A hand-operated toggle clamp presses on the work through a steel swivel pad. Its steel would mark finished surfaces, so we need a protective cover between pad and work.

- The pad ends in a round disc, 22.2 mm across and 2.4 mm thick. Measured from its flat underside, the disc's top edge is at 2.4 mm. The edges are rounded 0.5 mm below and 0.2 mm above. A central boss, about 15.4 mm across at its foot, rises from the disc and must stay free.
- The full clamping force passes through the cover: up to 3,560 N, spread by the pad's underside.
- The clamp makes its force from only about 1 mm of strain in its steel. The cover may give no more than 0.1 mm as the load comes on.
- It stays on when the pad lifts off oily work, yet users can change it by hand.
- Oil, coolant mist and chips, up to 60 °C.
- 50,000 a year.

The cover has to be softer than the work but hardly give under load. I chose injection-moulded HDPE, which withstands oil and coolant, with a floor only 1.5 mm thick. The pad's flat is 21.2 mm across, so 3,560 N / 353 mm² is about 10 MPa. Even at a modulus of 300 MPa when warm, the floor gives 10/300 × 1.5 = 0.05 mm. Creep under long clamping at 60 °C still has to be tested.

A bead inside the wall holds the disc. It narrows the 22.2 mm bore to 21.2 mm, so the wall stretches by 1/21.2, or 4.7 percent, as it snaps over. Its lower ramp starts 2.3 mm above the floor and meets the disc's rounded top edge almost without play. The mouth flares to about 23 mm to guide the disc in.

With a ramp each way, the bead also lets the cap be pulled off the pad, and strips off the mould's core without slides. The outside widens about 3 degrees towards the mouth, as draft.

CAD program (CadQuery, mm):

```python
"""Cap. z = 0 is the floor that the pad lies on; the bead snaps over the pad's rim, and has a ramp each way."""

import cadquery as cq

PAD_D = 22.2
PAD_LOW = 2.5
PAD_T = 2.4
CAP_D, CAP_TOP = 25.2, 7.8
CAP_FLOOR, CAP_BEAD = 1.5, 0.5


def outline(corners):
    points = [corner[:2] for corner in corners]
    sketch = cq.Sketch().polygon(points + points[:1])
    for x, y, *radius in corners:
        if radius:
            corner = cq.selectors.NearestToPointSelector((x, y, 0))
            sketch = sketch.reset().vertices(corner).fillet(radius[0])
    return sketch.reset()


def turned(corners):
    return cq.Workplane("XZ").placeSketch(outline(corners)).revolve(360, (0, 0, 0), (0, 1, 0))


r, bore, top = CAP_D / 2, PAD_D / 2, CAP_TOP - PAD_LOW

result = turned([
    (0, -CAP_FLOOR),
    (r - 0.4, -CAP_FLOOR, 1.2),
    (r, top, 0.4),
    (bore + 0.2, top, 0.4),
    (bore - CAP_BEAD, PAD_T + 1),
    (bore - CAP_BEAD, PAD_T + 0.5),
    (bore, PAD_T - 0.1),
    (bore, 0, 0.4),
    (0, 0),
])
```
